- Needed: 240 a year. Each is one side of a drone's landing gear, front leg to rear leg.
- Datum: aircraft centre in the arm plane; x forward, y to this side, z up.
- Two sockets hold the leg tops. Their axes start at (±128, 157, -27) and lean outward 24.5 degrees from plumb, along the 45-degree diagonals. Each bore is 22.2 mm, with its floor 9 mm along the axis, a level 6 mm cross pin at 29 mm and its mouth at 37 mm.
- A 20 mm brace along x is welded between the legs at z = -507. It also carries the payload rack, whose two cross members tie it to the other side's brace.
- A hose nut hangs to z = -720 at the centre. Below it a 26 mm hose must bend away at a radius of 80 mm before it meets the ground.
- A rubber sleeve 550 mm long and 3 mm thick covers the ground contact.
- Load: 570 N upward a leg in a 3 g landing, also on slick ground.
- Wet, gritty ground.

The bent hose reaches down to 720 + 80 + 13 = 813 mm. I put the tube's axis at z = -852, so with its 3 mm sleeve it stands on the ground at -866 and leaves 53 mm.

One tube makes both legs and the skid, without a joint near the ground. At 22 mm it enters the sockets. On slick ground nothing holds the foot, so the leg bends most at the brace's weld: 570 N × 157 mm = 89 N m. A 3 mm wall gives a section modulus of 753 mm³ and 119 MPa.

6061 is bent in the soft T4 temper, at a radius of 88 mm, four times the diameter. Once the brace is welded in, the whole loop is aged to T6, which restores strength beside the weld. The two bends leave a straight of about 550 mm for the sleeve.

Cross holes of 6 mm take the socket pins. Powder coating protects the loop from wet grit. The top 28 mm of each leg, which sits in the socket, is masked together with its cross holes: a coat 0.1 mm thick would fill the bore's 0.2 mm of play.

CAD program (build123d, mm):

```python
"""Skid loop."""

import math
from functools import cache
from build123d import *

PLATE_T, PLATE_GAP = 3.04, 24
PLATE_Z = PLATE_GAP + PLATE_T
LEG_AT, LEG_LEAN, LEG_D, LEG_WALL, LEG_R = (128, 157), 24.5, 22, 3, 88
SKID_Z = -852
SOCKET_FLOOR = 9
SOCKET_PIN = 29
LEG_RUN = math.tan(math.radians(LEG_LEAN)) / math.sqrt(2)
SKID_X, SKID_Y = (v + LEG_RUN * (-PLATE_Z - SKID_Z) for v in LEG_AT)
UP, DOWN = (Align.CENTER, Align.CENTER, Align.MIN), (Align.CENTER, Align.CENTER, Align.MAX)
CUT = Mode.SUBTRACT


def facing(origin, normal):
    return Plane(origin=origin, z_dir=normal)


def holes(spots, out, d, depth, point=False):
    """Holes from spots on a face that looks toward out; point: they end in a drill's cone."""
    for spot in spots:
        with Locations(facing(spot, out)):
            Cylinder(d / 2, depth, align=DOWN, mode=CUT)
        if point:
            with Locations(facing(Vector(spot) - Vector(out) * depth, Vector(out) * -1)):
                Cone(d / 2, 0, 0.3 * d, align=UP, mode=CUT)


def heading(corner):
    return math.degrees(math.atan2(corner[1], corner[0]))


LEG_WAY = Vector(math.sin(math.radians(LEG_LEAN)), 0, -math.cos(math.radians(LEG_LEAN)))


def leg_way(sx):
    return LEG_WAY.rotate(Axis.Z, heading((sx, 1)))


def leg_point(sx, along):
    """A point on a leg's centre line, counted from where its socket's axis starts; sx is 1 for the front leg, -1 for the rear one."""
    return Vector(sx * LEG_AT[0], LEG_AT[1], -PLATE_Z) + leg_way(sx) * along


def leg_across(sx):
    return Vector(0, 1, 0).rotate(Axis.Z, heading((sx, 1)))


@cache
def make_skid_loop():
    with BuildPart() as loop:
        with BuildLine() as path:
            FilletPolyline(leg_point(-1, SOCKET_FLOOR), (-SKID_X, SKID_Y, SKID_Z), (SKID_X, SKID_Y, SKID_Z), leg_point(1, SOCKET_FLOOR), radius=LEG_R)
        with BuildSketch(facing(leg_point(-1, SOCKET_FLOOR), leg_way(-1))):
            Circle(LEG_D / 2)
            Circle(LEG_D / 2 - LEG_WALL, mode=CUT)
        sweep(path=path.wire())
        for sx in (-1, 1):
            holes([leg_point(sx, SOCKET_PIN) + leg_across(sx) * LEG_D], leg_across(sx), 6, 2 * LEG_D)
    return loop.part


result = make_skid_loop()
```
